Eighty a year, two to a crawler: the rear arm of a parallelogram that raises a camera.

Its pivots are 335 apart. Each is a 10 mm shoulder screw, 16 long, which also carries a 5 mm spacer and a 1.6 mm washer. The bushes are bought: 12 outside, with a flange 1 thick.

A spring helps to lift. It hooks on a post with an M5 stud, 6 long. When the arm slopes 46° up toward the nose, the post must stand 53 straight below the lower pivot. The spring pulls with about 70 N at most.

The arm swings from 5° to 85°. The deck lies 62 below the lower pivot. Along the arm, allow 400 N either way. It works in water and silt, and the same piece should fit left and right.

The screw leaves 16 - 5 - 1.6 - 1 = 8.4 mm for the arm, so it is 8 thick and keeps 0.4 of play. That also gives the bushes enough length: 400 N / (10 x 8) = 5 MPa.

It is laser-cut from 6061 plate, 32 wide, with ends of radius 17 round the holes. The two bush holes are reamed to 12 in a jig, which holds the 335 between them; a parallelogram binds if its arms differ.

The spring's post sits on a short lever of the same plate, 136° from the arm's own line, so it needs no extra joint. The lever tapers from 28 to 14 and ends 60.5 from the pivot. When it points straight down, 1.5 mm remain over the deck. That is tight, but a shorter lever would leave less than 7.5 mm beyond the M5 thread's centre.

The plate is flat and its holes go right through, so it fits both sides.

The part in FreeCAD (millimetres):

```python
"""Rear link. The lower pivot is the origin; x runs along the arm to the upper pivot, and y points to the arm's underside."""

import math
import FreeCAD as App
import Part
from FreeCAD import Vector

LINK_L = 335
LINK_W = 32
LINK_T = 8
LINK_END_R = 17
LIFT_ANGLE = 46
SPRING_ARM = 53


def polar(r, angle):
    return r * math.cos(math.radians(angle)), r * math.sin(math.radians(angle))


def hole(d, depth, x, y):
    return Part.makeCylinder(d / 2, depth, Vector(x, y, 0))


def link_outline():
    y = LINK_W / 2
    x = math.sqrt(LINK_END_R**2 - y**2)  # where the round ends meet the straight sides
    a, b = Vector(x, -y, 0), Vector(LINK_L - x, -y, 0)
    c, d = Vector(LINK_L - x, y, 0), Vector(x, y, 0)
    edges = [
        Part.LineSegment(a, b).toShape(),
        Part.Arc(b, Vector(LINK_L + LINK_END_R, 0, 0), c).toShape(),
        Part.LineSegment(c, d).toShape(),
        Part.Arc(d, Vector(-LINK_END_R, 0, 0), a).toShape(),
    ]
    return Part.Face(Part.Wire(edges))


SPRING_EYE = polar(SPRING_ARM, 90 + LIFT_ANGLE)  # straight under the lower pivot when the arm slopes 46 degrees up toward the nose


def spring_arm():
    corners = [(0, -14), (SPRING_ARM + 7.5, -7), (SPRING_ARM + 7.5, 7), (0, 14), (0, -14)]
    face = Part.Face(Part.makePolygon([Vector(x, y, 0) for x, y in corners]))
    arm = face.extrude(Vector(0, 0, LINK_T))
    # the two upright edges at the arm's tip
    tip = [
        e for e in arm.Edges
        if e.CenterOfMass.x > SPRING_ARM and abs(e.CenterOfMass.z - LINK_T / 2) < 0.01
        and len(e.Vertexes) == 2
        and abs(e.Vertexes[0].Z - e.Vertexes[1].Z) > LINK_T / 2
    ]
    arm = arm.makeFillet(6, tip)
    return arm.rotated(Vector(0, 0, 0), Vector(0, 0, 1), 90 + LIFT_ANGLE)


link = link_outline().extrude(Vector(0, 0, LINK_T))
link = link.fuse(spring_arm()).removeSplitter()
link = link.cut([
    hole(12, LINK_T, 0, 0),  # bushes, reamed
    hole(12, LINK_T, LINK_L, 0),
    hole(5, LINK_T, *SPRING_EYE),  # M5 for the spring post
])

result = link
Part.show(result)
```
